- Upper face of a serving tray that cantilevers from a robot's column. Datum: rim's top z = 0, y rearward, mm.
- Pan below, same outline: 384 wide, y -107.5 to 234, meeting at z = -6.5.
- Metal bracket below, top at z = -6.5, reaching y = 213. Holes at (±66, -20), (±142, 50), (±30, 184) for 3 mm countersunk screws into the pan. Its foot rises just ahead of the tray's outline, at x ±48 and y -115 to -109.
- A loose silicone pad lies on it, behind a cover that begins at y = -107, next to the foot. The cover's edge follows a curve 280 wide, rearmost at y = -64, and is screwed from below at (±82, -83).
- Circuit board under that cover: holes (±49, -87), underside z = 1.5. Light leads go down at (±104, -82).
- 5 kg of dishes, and 150 N leaning at y = 224. Spills.
- 6,000 a year.

The metal bracket does the carrying, so this piece can be a thin ABS moulding, drawn upward. The floor is 2.5 mm thick, inside a rim 4 mm wide that stands 4 mm above it and keeps the pad from sliding off.

The rim overhangs the bracket by 21 mm, and a hand leans 11 mm out. 150 N x 11 mm over a hand's width of 80 mm bends the floor to about 20 MPa, half of what ABS stands, even without help from rim and pan.

Six countersunk holes let the screw heads vanish under the pad. Toward the column a ledge level with the rim follows the cover's edge and seats it. In front of y = -83 the top is cut back, so that the cover's wall can reach down past it.

Two posts hold the circuit board clear of the floor, and 7 mm holes pass the light leads. The bracket's foot stands ahead of this piece, whose front edge is trimmed straight at y = -103 and so clears it by 6 mm.

The part in build123d (millimetres):

```python
"""Tray top."""

import math
from build123d import *

TRAY_HALF, TRAY_FRONT, TRAY_WIDEST, TRAY_REAR = 192, -107.5, 35, 234
TRAY_WALL, TRAY_RECESS, TRAY_TOP, TRAY_RIM = 2.5, -4, -6.5, 4
ROOT_ROWS = ((-8, 143, 0, -63.3), (0, 140, 0.3, -64), (8, 133, 0.7, -66), (12.5, 127, 1.3, -68), (15, 121, 2, -71))  # height, half width, front inset, rear
ROOT_MIDDLE, ROOT_STEP = -82, -83
FOOT_HALF = 48
FOOT_THICK = 6
TRAY_SCREWS = [(s * x, y) for s in (-1, 1) for x, y in ((66, -20), (142, 50), (30, 184))]
ROOT_SCREWS = ((-82, -83), (82, -83))
TRAY_BOARD_AT = (0, -87, 1.5)
TRAY_BOARD_HOLES = ((-49, 0), (49, 0))
UPRIGHT_Y = -130
UPRIGHT_SIZE = (50, 30)
UPRIGHT_REAR = UPRIGHT_Y + UPRIGHT_SIZE[1] / 2
PILOT, PILOT_DRAFT = {2.9: 2.3, 3: 2.4, 4.2: 3.3}, -0.6  # cored holes for thread-forming screws
BASE = (Align.CENTER, Align.CENTER, Align.MIN)
SIDES = (-1, 1)


def tan(degrees):
    return math.tan(math.radians(degrees))


def facing(at, way):
    """A place whose z points that way."""
    return Plane(at, x_dir=(0, 1, 0) if way[0] else (1, 0, 0), z_dir=way).location


def upward(spots, z):
    return [Pos(x, y, z) for x, y in spots]


def downward(spots, z):
    return [facing((x, y, z), (0, 0, -1)) for x, y in spots]


def boss(places, d, length, draft=0.0, mode=Mode.ADD):
    """A post along each place's z, d across at the place; it widens by the draft."""
    with Locations(*places):
        if draft:
            Cone(d / 2, d / 2 + length * tan(draft), length, align=BASE, mode=mode)
        else:
            Cylinder(d / 2, length, align=BASE, mode=mode)


def bore(places, d, length, draft=0.0):
    boss(places, d, length, draft, Mode.SUBTRACT)


def block(x0, x1, y0, y1, z0, z1):
    return Solid.make_box(x1 - x0, y1 - y0, z1 - z0, Plane((x0, y0, z0)))


def blend(rows, z):
    """The row at height z, on curves that pass through the given rows and never overshoot them."""
    rates = [[(v - u) / (b[0] - a[0]) for u, v in zip(a[1:], b[1:])] for a, b in zip(rows, rows[1:])]
    slopes = [rates[0], *([2 * p * q / (p + q) if p * q > 0 else 0 for p, q in zip(a, b)] for a, b in zip(rates, rates[1:])), rates[-1]]
    if not rows[0][0] < z < rows[-1][0]:
        k = 0 if z <= rows[0][0] else -1
        return [v + s * (z - rows[k][0]) for v, s in zip(rows[k][1:], slopes[k])]
    k = max(i for i, row in enumerate(rows) if row[0] < z)
    h = rows[k + 1][0] - rows[k][0]
    t = (z - rows[k][0]) / h
    return [(1 + 2 * t) * (1 - t) ** 2 * a + t * (1 - t) ** 2 * h * p + t * t * (3 - 2 * t) * b + t * t * (t - 1) * h * q
            for a, b, p, q in zip(rows[k][1:], rows[k + 1][1:], slopes[k], slopes[k + 1])]


def spot(shape, turn):
    """A point on half a section. shape: half width, y of the widest line, y of the crown, fullness, draft of the sides."""
    half, middle, crown, n, draft = shape
    c, s = math.cos(turn), abs(math.sin(turn))
    r = (abs(c) ** n + s ** n) ** (-1 / n)
    return Vector((half - tan(draft) * abs(crown - middle) * r * s) * r * c, middle + (crown - middle) * r * s)


def curve(shape_at, z, wall, count=16):
    """Half a section at height z, one wall's thickness under the surface."""
    shape, points, ways = shape_at(z), [], []
    below, above = shape_at(z - 0.2), shape_at(z + 0.2)
    for k in range(count + 1):
        turn = k * math.pi / count
        early, late = max(turn - 1e-4, 0), min(turn + 1e-4, math.pi)
        way = (spot(shape, late) - spot(shape, early)) * (math.pi / count / (late - early))
        out = Vector(way.Y, -way.X).normalized() * math.copysign(1, shape[2] - shape[1]) if 0 < k < count else Vector(math.cos(turn), 0)
        slope = out.dot(spot(above, turn) - spot(below, turn)) / 0.4
        points.append(spot(shape, turn) - out * wall * math.hypot(1, slope) + Vector(0, 0, z))
        ways.append(way * (1 - wall / abs(shape[2] - shape[1])))
    return Edge.make_spline(points, [ways[0], ways[-1]], parameters=list(range(count + 1)), scale=False)


def outline(halves, z, wall=0.0):
    """A closed section of two halves, or of one; a room under a single half runs on past its open side."""
    edges = [curve(shape_at, z, wall) for shape_at in halves]
    if len(edges) == 1:
        a, b, shape = edges[0] @ 0, edges[0] @ 1, halves[0](z)
        past = Vector(0, math.copysign(2 * wall, shape[1] - shape[2]))
        path = [b, b + past, a + past, a] if wall > 0 else [b, a]
        edges += [Edge.make_line(p, q) for p, q in zip(path, path[1:])]
    return Wire(edges)


def slab(halves, z0, z1, inset, top_inset=None, read=None):
    """A straight-sided solid on one section, inset from it."""
    level = z0 if read is None else read
    flat = [lambda z, shape=shape_at(level): shape for shape_at in halves]
    if top_inset is None:
        return Solid.extrude(Face(outline(flat, z0, inset)), (0, 0, z1 - z0))
    return Solid.make_loft([outline(flat, z0, inset), outline(flat, z1, top_inset)], ruled=True)


def dish(rows=((0, 0), (1, 0))):
    """The two halves of a tray."""
    return tuple(lambda z, end=end, s=s, n=n: (TRAY_HALF - blend(rows, z)[0], TRAY_WIDEST, end - s * blend(rows, z)[0], n, 0)
                 for end, s, n in ((TRAY_FRONT, -1, 3), (TRAY_REAR, 1, 2.6)))


TRAY = dish()
ROOT = (lambda z: (blend(ROOT_ROWS, z)[0], ROOT_MIDDLE, TRAY_FRONT + 0.2 + blend(ROOT_ROWS, z)[1], 2.1, 0),
        lambda z: (blend(ROOT_ROWS, z)[0], ROOT_MIDDLE, blend(ROOT_ROWS, z)[2], 2.5, 0))


def tray_recess(inset, z0, z1):
    """Inside the rim and behind the root cover: where the pad lies."""
    return slab(TRAY, z0, z1, TRAY_RIM + inset) - slab(ROOT, z0 - 1, z1 + 1, -1 - inset, read=0) - block(-135, 135, -120, ROOT_MIDDLE, z0 - 1, z1 + 1)


def foot_notch(z0, z1):
    return block(-FOOT_HALF - 1, FOOT_HALF + 1, -120, UPRIGHT_REAR + FOOT_THICK + 6, z0, z1)


def root_seat(low):
    """In front of its widest line the root cover reaches down over the top's edge."""
    return block(-150.3, 150.3, -120, ROOT_STEP + 0.3, low, 1)


def tray_board_holes():
    return [(TRAY_BOARD_AT[0] + x, TRAY_BOARD_AT[1] + y) for x, y in TRAY_BOARD_HOLES]


with BuildPart() as top:
    add(slab(TRAY, TRAY_TOP, 0, 0, 0.2))
    add([tray_recess(0, TRAY_RECESS, 1), slab(ROOT, TRAY_RECESS, 1, 3.2, 3, read=0)], mode=Mode.SUBTRACT)
    add([foot_notch(-9, 9), root_seat(TRAY_RECESS), root_seat(-9) - slab(ROOT, -10, 2, TRAY_WALL + 0.6, read=0)], mode=Mode.SUBTRACT)
    boss(downward(tray_board_holes(), TRAY_BOARD_AT[2]), 6, TRAY_BOARD_AT[2] - TRAY_RECESS + 1, 1)
    bore(downward(tray_board_holes(), TRAY_BOARD_AT[2]), PILOT[2.9], 9, PILOT_DRAFT)
    bore(upward(ROOT_SCREWS, TRAY_TOP), 3.3, TRAY_WALL)
    bore(upward([(s * 104, ROOT_MIDDLE) for s in SIDES], TRAY_TOP), 7, TRAY_WALL)  # leads of the side lights
    with Locations(*upward(TRAY_SCREWS, TRAY_RECESS)):
        CounterSinkHole(1.7, 3.1, 5, 90)

result = top.part
```
